This insulating body holds the live parts of a 1000 V rail terminal, 72 long and 10.2 thick; the next block, or a pegged end plate on the last in a row, covers one side. Measure from mid-length at the underside. The rail's 35 mm wide top, with 1 mm lips, sits 5.9 mm up, centred 2.8 mm right.

A contact set enters sideways, centred 0.8 mm right: a copper U 21 wide, 18.4 high and 9.4 deep, its floor 16.6 up. Roofs bent outward from its top, and a steel cage under each, reach 25.85 either side of its centre; the cages' feet stand 21.1 and 22.1 up. A 0.2 mm trigger leaf, which the wire pushes over, stands outside each upright. Spring loops of 3 mm outer radius lie 28.75 either side of the U's centre, 19.4 up, and widen slightly in use. Wires enter both ends 30.8 up, with insulation up to 8 mm. Two buttons, 14.2 × 8.2 and 11.2 tall, slide at ±18.4, flush at 48.8. Under each, two legs (6.4 × 1.05, centred 1.55 inboard) and two barbed fingers (1.8 × 1.25, 4.35 outboard) reach down about 3.4 either side of mid-thickness. The buttons travel 7 mm up, and 0.8 (left) or 0.6 (right) down; their barbs catch 35 mm up, kicking with about 310 N. Top openings serve a jumper (7.8 × 7.4, 2 left) and 4 mm probe (8.7 right); 300,000 a year.

Since the next block or the end plate closes one side, the body can be a single tray, moulded in unfilled V-0 polyamide that insulates and lets a rail catch flex. The mould opens across the thickness; slides draw the top openings and both wire funnels.

The chamber is 9.55 mm deep for the 9.4 mm bar, leaving a 0.65 mm back wall. Each spring loop goes over a 3.5 mm post in a pocket of 3.35 mm radius, with room to widen. Each funnel narrows from 12.8 mm through an 8 mm insulation seat.

A rigid hook reaches 1.5 mm under one lip, and a catch on two thin webs juts 1.35 mm into the slot at the other. The slot has 0.2 mm of play and the rail spreads the catch by 0.25 mm, so it holds 0.9 mm of that lip. Button channels end 37.0 mm up on the right and 36.8 on the left, which sets the two lower stops. Ramps squeeze the barbs until they snap under the floor; those ledges need a cycle test under the kick. A shaft and a tapered hole lead jumper and probe to the bar.

The part in build123d (millimetres):

```python
"""Housing."""

from math import cos, radians, sin
from build123d import *

LENGTH, HEIGHT, WIDTH = 72, 48.8, 10.2
END, SIDE = LENGTH / 2, WIDTH / 2
DRAFT, RIB, PLAY, SLIDE_PLAY = 0.5, 0.65, 0.1, 0.15
BACK_WALL, WEB, CORE_DEPTH = 0.65, 1.4, 7.5
FIELD_DEPTH, PANEL_DEPTH, RECESS_DEPTH = 2.9, 1.8, 0.4
RAIL_X, RAIL_Z, RAIL_W, RAIL_SLOT = 2.8, 5.9, 35.2, 1.15  # foot for top-hat rail IEC 60715 TH 35 x 7.5; lips of 1 mm only
RAIL_L, RAIL_R, LEDGE_Z = RAIL_X - RAIL_W / 2, RAIL_X + RAIL_W / 2, RAIL_Z - RAIL_SLOT
CATCH, HOOK, HOOK_RELIEF = 1.35, 1.5, 0.2
CATCH_WEDGE = 0.6  # the rail's lip spreads the catch by 0.25 on it and is pressed to the floor
SOCKETS, SOCKET_D = [(-28.8, 40.3), (28.2, 40.7), (-34.35, 14.2)], 2
MOUTH_D, MOUTH_W, MOUTH_Z, MOUTH_DEPTH = 12.8, 8.4, 28.8, 3
THROAT_D, THROAT_Z, THROAT_X = 5.7, 30.8, 26.5  # passes gauge A6 of IEC 60947-1
SLEEVE_D, SLEEVE_X = 8, 27.8  # a wire stripped 18 mm trips the leaf before its insulation seats
SHAFT_X, SHAFT_TOP, SHAFT_STEP, SHAFT_END = -2, 37.9, 30.7, 18.65
TEST_X, TEST_D = 8.7, 5.2
PROBE_GUIDE = [(TEST_X, 5, 38), (9.05, 4.2, 36), (9.05, 4.15, 33.5), (10.5, 1.2, 29)]  # x, d, z: leads tips up to 4 mm onto the bar
SHOULDER = [(27.7, HEIGHT), (28.8, 47.6), (28.4, 47.2), (27.8, 47.1), (29.4, 45.5), (28.9, 44.7), (28.25, 44.8),
            (27.9, 44.3), (31.4, 40.7), (31.9, 41.1), (31.9, 41.8), (32.7, 42.2), (34.4, 40.6), (34.5, 41.2),
            (34.9, 41.6), (END, 40.6)]  # groove for 8 mm markers
BAR_X = 0.8
POST, POST_D, RIB_Z = Vector(28.85, 19.2), 3.5, 18.3
BAR_T, BAR_HALF, BAR_LOW, BAR_TOP = 1.3, 10.5, 16.6, 35
ROOF_Z = BAR_TOP - BAR_T
CAGE_END = 25.85
CHEEK_LOW = 21.1
CHEEK_FOOT = 22.1  # height of the ledge under the cage's outer foot
CHAMBER_END = CAGE_END + SLIDE_PLAY
CAGE_T = 0.3
CAGE_SILL = 25
LOOP = Vector(28.75, 19.4)
POCKET, POCKET_R, POCKET_ANGLE = LOOP + Vector(-PLAY, PLAY) * 2, 3.35, 26  # room for that loop as it opens
HEEL_ANGLE = 23
LEAF_T = 0.2
PUSHER_X, HEAD_L, HEAD_W = 18.4, 14.2, 8.2
HEAD_H = 11.2
OVERTRAVEL = {-1: 0.8, 1: 0.6}  # by side: the left button must go deeper before its spring latches
LEG_Y, LEG_T, LEG_X, LEG_L = 3.45, 1.05, -1.55, 6.4
FINGER_X = 4.35
FINGER = (1.8, 1.25)
BARB = (3.9, 1, 2.2)
DETENT = 0.4
BARB_X = FINGER_X - DETENT / 2  # the middle of the finger's slot, so that both barbs bear alike
FRONT, BACK, TOP = Plane.XZ.offset(SIDE), Plane.XZ.offset(-SIDE), Plane.XY.offset(HEIGHT)


def inward(start, angle, length=None, x=None, z=None):
    """The point reached from start, rising at angle toward the bar's middle, after a length or at an x or z."""
    way = Vector(-cos(radians(angle)), sin(radians(angle)))
    return start + way * (length or ((x - start.X) / way.X if x else (z - start.Y) / way.Y))


def on_circle(centre, radius, angle):
    return centre + Vector(radius, 0).rotate(Axis.Z, angle)


def flipped(points):
    return [(-x, z) for x, z in reversed(points)]


LOOP_START = -90 - HEEL_ANGLE


def drafted(sketch, plane, depth):
    """Prisms of a sketch that narrow by the mould's draft on their way from the plane."""
    prisms = []
    for face in sketch.faces():
        with BuildPart() as prism:
            with BuildSketch(plane):
                add(face)
            extrude(amount=depth)
            draft(prism.faces() - prism.faces().filter_by(plane), plane, DRAFT if depth > 0 else -DRAFT)
        prisms.append(prism.part)
    return prisms


def housing_outline():
    with BuildSketch() as outline:
        with BuildLine():
            Polyline((-END, 3.1), (-END, 0), (-14.9, 0))
            ThreePointArc((-14.9, 0), (-13.8, 2.3), (RAIL_L + CATCH, LEDGE_Z))  # lead-in of the rail catch
            ledge = Polyline((RAIL_L + CATCH, LEDGE_Z), (RAIL_L + CATCH_WEDGE, LEDGE_Z), (RAIL_L, LEDGE_Z + CATCH_WEDGE))
            web = ThreePointArc(ledge @ 1, (-14.75, 7.2), (-14.05, 9))
            crown = TangentArc(web @ 1, (-12.85, 8.5), tangent=web % 1)
            ThreePointArc(crown @ 1, (-13.35, 7.1), (-13.5, RAIL_Z))
            seat = Polyline((-13.5, RAIL_Z), (12.6, RAIL_Z), (13, RAIL_Z + HOOK_RELIEF), (RAIL_R, RAIL_Z + HOOK_RELIEF),
                            (RAIL_R, LEDGE_Z + HOOK_RELIEF), (RAIL_R - HOOK, 4.6))
            ThreePointArc(seat @ 1, (19.6, 2), (20.7, 0))  # the fixed hook
            Polyline((20.7, 0), (23, 0), (END, 8), *reversed(SHOULDER), (3.2, HEIGHT), (2.45, 45.6), (2.45, SHAFT_TOP),
                     (-6.35, SHAFT_TOP), (-6.35, 45.8), (-7.7, HEIGHT), *reversed(flipped(SHOULDER)), (-END, 12.55),
                     (-32.5, 12.55), (-32.5, 1.4), (-34.5, 1.4), (-34.5, 2.3), (-34.3, 3.1))
            ThreePointArc((-34.3, 3.1), (-35.15, 3.9), (-END, 3.1))  # lip for the release blade
        make_face()
        beads = SHOULDER[4:12]
        fillet([outline.vertices().sort_by_distance(corner)[0] for corner in beads + flipped(beads)], 0.35)
        fillet(outline.vertices().group_by(Axis.Y)[0], 0.5)
        with BuildLine():  # the window leaves the catch hanging on two webs
            FilletPolyline((-31.7, 12.55), (-16.2, 12.55), (-16.2, 9.75), radius=0.5)
            Line((-16.2, 9.75), (-14.35, 9.75))
            ThreePointArc((-14.35, 9.75), (-15.5, 5.6), (-14.4, 3.1))
            Polyline((-14.4, 3.1), (-15.1, 1.4), (-17.1, 1.4), (-17.1, 2.65), (-31.7, 2.65), (-31.7, 12.55))
        make_face(mode=Mode.SUBTRACT)
        for root, radius in ((-15.1, 1.4), 0.5), ((-17.1, 1.4), 0.3), ((-14.35, 9.75), 0.3), ((RAIL_R, LEDGE_Z), 0.2), ((RAIL_R, RAIL_Z), 0.1):
            fillet(outline.vertices().sort_by_distance(root)[0], radius)  # eases the catch's web and the hook
    return outline.sketch


def loop_pockets(wall=0):
    """The rooms round both spring loops, open toward the bar."""
    low, back, high = (on_circle(POCKET, POCKET_R + wall, angle) for angle in (LOOP_START, 0, 90 - POCKET_ANGLE))
    with BuildSketch() as pockets:
        with BuildLine():
            ThreePointArc(low, back, high)
            Polyline(high, inward(high, POCKET_ANGLE, x=CAGE_END - 1), inward(low, HEEL_ANGLE, z=RIB_Z + 1), low)
        make_face()
        mirror(about=Plane.YZ)
    return Pos(BAR_X, 0) * pockets.sketch


def chamber():
    """The room of the bar, the cages and the springs."""
    low, top, inner, outer = BAR_LOW - PLAY, BAR_TOP + PLAY, BAR_HALF - BAR_T - PLAY, BAR_HALF + LEAF_T + PLAY
    with BuildSketch() as room:
        with BuildLine():
            FilletPolyline((0, low), (outer, low), (outer, RIB_Z), radius=1)  # the rib's end backs the leaf's foot
            Polyline((outer, RIB_Z), (CHAMBER_END, RIB_Z), (CHAMBER_END, top))
            FilletPolyline((CHAMBER_END, top), (inner, top), (inner, 20.75), (0, 20.75), radius=[1.8, 0.5])
            mirror(about=Plane.YZ)
        make_face()
    with BuildSketch() as whole:
        add([Pos(BAR_X, 0) * room.sketch, loop_pockets()])
        fillet([whole.vertices().sort_by_distance((BAR_X + side * CHAMBER_END, CAGE_SILL))[0] for side in (-1, 1)], 1)
        Polygon((-25.9, top), (-25.9, 34.4), (-25, 33.7), (-25, top), align=None)  # corner reliefs
        Polygon((25.5, 35), (BAR_X + CHAMBER_END, 35), (BAR_X + CHAMBER_END, 35.7), (26.3, 35.7), align=None)
        with Locations((SHAFT_X, 0)):
            sump = [(3.9, 14.6), (4.7, 17)]  # takes the jumper's tip
            Polygon(*sump, *flipped(sump), align=None)
            spout = [(3, SHAFT_END), (3.1, 18.35), (3.7, 18.35), (4.4, 21)]
            Polygon(*spout, *flipped(spout), align=None, mode=Mode.SUBTRACT)
        with Locations((BAR_X - POST.X, POST.Y), (BAR_X + POST.X, POST.Y)):
            Circle(POST_D / 2, mode=Mode.SUBTRACT)
    return whole.sketch


def fields():
    """The fields between the ribs, sunk from both sides."""
    edge = END - RIB
    with BuildSketch() as sunk:
        Polygon((-edge, 13.2), (-15.5, 13.2), (-15.5, 10.4), (27.35, 10.4), (27.35, 15.85), (3, 15.85), (2.3, 13.95),
                (-6.25, 13.95), (-6.85, 15.75), (-28, 15.75), (-28, 21.8), (-edge, 21.8), align=None)
        fillet(sunk.vertices().sort_by_distance((-15.5, 13.2))[0], 1.1)
        Polygon((28, 13.2), (edge, 13.2), (edge, 21.8), (28, 21.8), align=None)
        Polygon((28, 3.9), (edge, 8.45), (edge, 12.55), (28, 12.55), align=None)
        Polygon((-12.75, 6.7), (21.1, 6.7), (21.1, 4.35), (19.7, 4.05), (20.2, 2.2), (21.05, RIB), (22.75, RIB), (27.35, 3.5),
                (27.35, 9.7), (-11.4, 9.7), (-12.4, 8.2), align=None)
        for corner, radius in ((-12.4, 8.2), 7), ((20.2, 2.2), 12), ((21.1, 6.7), 0.3), ((21.1, 4.35), 0.3):  # the ribs follow catch and hook
            fillet(sunk.vertices().sort_by_distance(corner)[0], radius)
        Polygon((-9.1, 35.75), (-6.95, 35.75), (-6.95, 45.6), (-8.1, 48.1), (-9.1, 48.1), align=None)
        Polygon((-7.7, 24.6), (-6.35, 24.6), (-6.35, 30.5), (-6.8, SHAFT_STEP), (-6.8, 35.1), (-7.7, 35.1), align=None)
        Polygon((-7.7, 21.4), (-6.35, 21.4), (-6.35, 23.95), (-7.7, 23.95), align=None)
        add(loop_pockets(RIB), mode=Mode.SUBTRACT)
        with Locations(SOCKETS[2]):
            Circle(SOCKET_D / 2 + RIB, mode=Mode.SUBTRACT)
            Rectangle(6, RIB, rotation=40, align=(Align.MIN, Align.CENTER), mode=Mode.SUBTRACT)
    return sunk.sketch


def open_side_hollows():
    with BuildSketch() as deep:
        Polygon((-34.3, 38.3), (-29.8, 38.3), (-27.2, 35.8), (-27.2, 44), (-30.9, 40.1), (-34.3, 40.1), align=None)
        Polygon((27.2, 35.7), (28.5, 36.9), (28.5, 38.3), (34.3, 38.3), (34.3, 40.1), (29.3, 40.1), (29.3, 41.7), (27.2, 44), align=None)
        with Locations(SOCKETS):  # for an end plate's pegs
            Circle(SOCKET_D / 2 + RIB, mode=Mode.SUBTRACT)
            Circle(SOCKET_D / 2)
        Polygon((-24.8, 16.35), (-10.6, 16.35), (-10.6, 17.6), (-21.7, 17.6), align=None)
        Polygon((12.2, 16.55), (25.8, 16.55), (23.3, 17.6), (12.2, 17.6), align=None)
        for left, right in (-31.7, -21.35), (-20.7, -17.75):  # in the catch
            Polygon((left, RIB), (right, RIB), (right, 2), (left, 2), align=None)
    with BuildSketch() as panels:
        Polygon((3.1, 35.75), (10.6, 35.75), (10.6, 48.1), (3.7, 48.1), (3.1, 45.6), align=None)
        Polygon((2.5, 24), (9.3, 24), (9.3, 35.1), (3.1, 35.1), (3.1, SHAFT_STEP), (2.5, SHAFT_STEP), align=None)
        Polygon((2.5, 21.4), (9.3, 21.4), (9.3, 23.35), (2.5, 23.35), align=None)
    with BuildSketch() as recess, Locations((SHAFT_X, 0)):
        half = [(3.2, 19.4), (3.8, 21.2), (3.8, SHAFT_STEP), (4.35, 31), (4.35, SHAFT_TOP - RIB)]
        Polygon(*half, *flipped(half), align=None)
    with BuildSketch() as ledges:  # the cages stand on them
        with Locations([(BAR_X + side * x, z) for side in (-1, 1) for x, z in ((15, CHEEK_LOW), (25, CHEEK_FOOT))]):
            Rectangle(2.6, 1, align=(Align.CENTER, Align.MAX))
    with BuildPart() as room:
        add(drafted(chamber(), FRONT, BACK_WALL - WIDTH))
        add(drafted(ledges.sketch, BACK.offset(BACK_WALL), CAGE_T + PLAY / 2), mode=Mode.SUBTRACT)
    depths = [(fields(), FIELD_DEPTH), (deep.sketch, CORE_DEPTH), (panels.sketch, PANEL_DEPTH), (recess.sketch, RECESS_DEPTH)]
    return [room.part, *[hollow for sketch, depth in depths for hollow in drafted(sketch, FRONT, -depth)]]


def back_hollows():
    with BuildSketch() as cored:
        add(fields())
        add(loop_pockets(WEB), mode=Mode.SUBTRACT)  # the pockets and the fixed hook keep thick walls against a pull on the wire
        Polygon((15, RAIL_Z), (17, 7.7), (22.2, 7.7), (22.2, 0), (15, 0), align=None, mode=Mode.SUBTRACT)
        Polygon((2.5, 21.4), (9.2, 21.4), (9.2, 28.5), (5.3, 34), (5.3, 47.6), (3.7, 47.6), (3.2, 45.6), (3.2, SHAFT_STEP),
                (2.5, SHAFT_STEP), align=None)
    with BuildSketch() as ends:  # under and over the funnels
        gusset = [(26.7, 25), (29.4, 23.7), (26.7, 26.6)]
        with Locations((BAR_X, 0)):
            Polygon(*gusset, align=None)
            Polygon(*flipped(gusset), align=None)
        with Locations((-32.7, 36.8), (32.7, 36.8)):
            Rectangle(5, 1.6)
    return drafted(cored.sketch, BACK, WIDTH - FIELD_DEPTH - WEB) + drafted(ends.sketch, BACK, CORE_DEPTH)


def pusher_head(play=0):
    """The head from above, notched for a key at each end."""
    x, y = HEAD_L / 2, HEAD_W / 2
    half = [(x - 1.1, 1.35), (x, 1.35), (x, y), (-x, y), (-x, 2.6), (1.7 - x, 1.3)]
    with BuildSketch() as head:
        Polygon(*half, *[(a, -b) for a, b in reversed(half)], align=None)
        if play:
            offset(amount=play, kind=Kind.INTERSECTION)
    return head.sketch


def pusher_channel(side):
    """The room in the left (-1) or the right tower."""
    floor, ledge, gap = HEIGHT - HEAD_H - OVERTRAVEL[side], LEG_Y - BARB[1] / 2, FINGER[0] + SLIDE_PLAY + 2 * DETENT
    ramp = FINGER_X - gap / 2 - LEG_X - LEG_L / 2 - 2 * SLIDE_PLAY
    with BuildSketch() as slots:  # for the pusher's legs, fingers and barbs
        with Locations((LEG_X, LEG_Y)):
            Rectangle(LEG_L + 2 * SLIDE_PLAY, LEG_T + 2 * SLIDE_PLAY)
        with Locations((BARB_X, LEG_Y)):
            Rectangle(gap - DETENT, LEG_T + 2 * SLIDE_PLAY)
        with Locations((FINGER_X, ledge)):
            Rectangle(BARB[0] + 1.2, BARB[1] + 3 * SLIDE_PLAY, align=(Align.CENTER, Align.MAX))
        mirror(about=Plane.XZ)
    with BuildPart() as channel:
        add(drafted(pusher_head(SLIDE_PLAY), TOP, floor - HEIGHT))
        with BuildSketch(*[Plane.YZ.offset(FINGER_X + way * (gap + ramp) / 2) for way in (-1, 1)]):
            Polygon((ledge, floor), (SIDE, floor), (SIDE, floor + 5), (ledge, floor + 1), align=None)
            mirror(about=Plane.YZ)
        extrude(amount=ramp / 2, both=True, mode=Mode.SUBTRACT)  # ramps press the barbs inward until they snap under the floor
        add(drafted(slots.sketch, Plane.XY.offset(floor), ROOF_Z - floor))
    return Rot(Z=90 - 90 * side) * Pos(PUSHER_X, 0) * channel.part


def top_hollows():
    with BuildSketch() as mouth, Locations((SHAFT_X, 0)):
        Rectangle(7.8, 7.4)
    with BuildSketch() as shaft, Locations((SHAFT_X, 0)):
        Rectangle(5.8, 6.4)
    with BuildPart() as test:
        for x, d, z in (TEST_X, TEST_D, HEIGHT), *PROBE_GUIDE:
            with BuildSketch(Plane.XY.offset(z)), Locations((x, 0)):
                Circle(d / 2)
        loft(ruled=True)
    return [pusher_channel(-1), pusher_channel(1),
            *drafted(mouth.sketch, Plane.XY.offset(SHAFT_TOP), SHAFT_STEP - SHAFT_TOP),
            *drafted(shaft.sketch, Plane.XY.offset(SHAFT_STEP), RIB_Z - SHAFT_STEP), test.part]


def funnel(side):
    """The wire entry of the left (-1) or the right end."""
    end = END - side * BAR_X
    with BuildSketch() as flats, Locations((0, MOUTH_Z)):
        Rectangle(MOUTH_W, 2 * MOUTH_D)
    rings = [(end, MOUTH_D, MOUTH_Z), (end - MOUTH_DEPTH, MOUTH_D - 0.2, MOUTH_Z), (SLEEVE_X, SLEEVE_D, THROAT_Z),
             (THROAT_X, THROAT_D + 0.1, THROAT_Z), (CAGE_END - 1, THROAT_D, THROAT_Z)]
    with BuildPart() as entry:
        for x, d, z in rings:
            with BuildSketch(Plane.YZ.offset(x)), Locations((0, z)):
                Circle(d / 2)
        loft(ruled=True)
        add(drafted(flats.sketch, Plane.YZ.offset(end), BAR_HALF - end), mode=Mode.INTERSECT)
    return Pos(BAR_X, 0) * Rot(Z=90 - 90 * side) * entry.part


hollows = [*open_side_hollows(), *back_hollows(), *top_hollows(), funnel(-1), funnel(1)]
with BuildPart() as housing:
    add(drafted(housing_outline(), FRONT, -WIDTH))
    add(hollows, mode=Mode.SUBTRACT)

result = housing.part
```
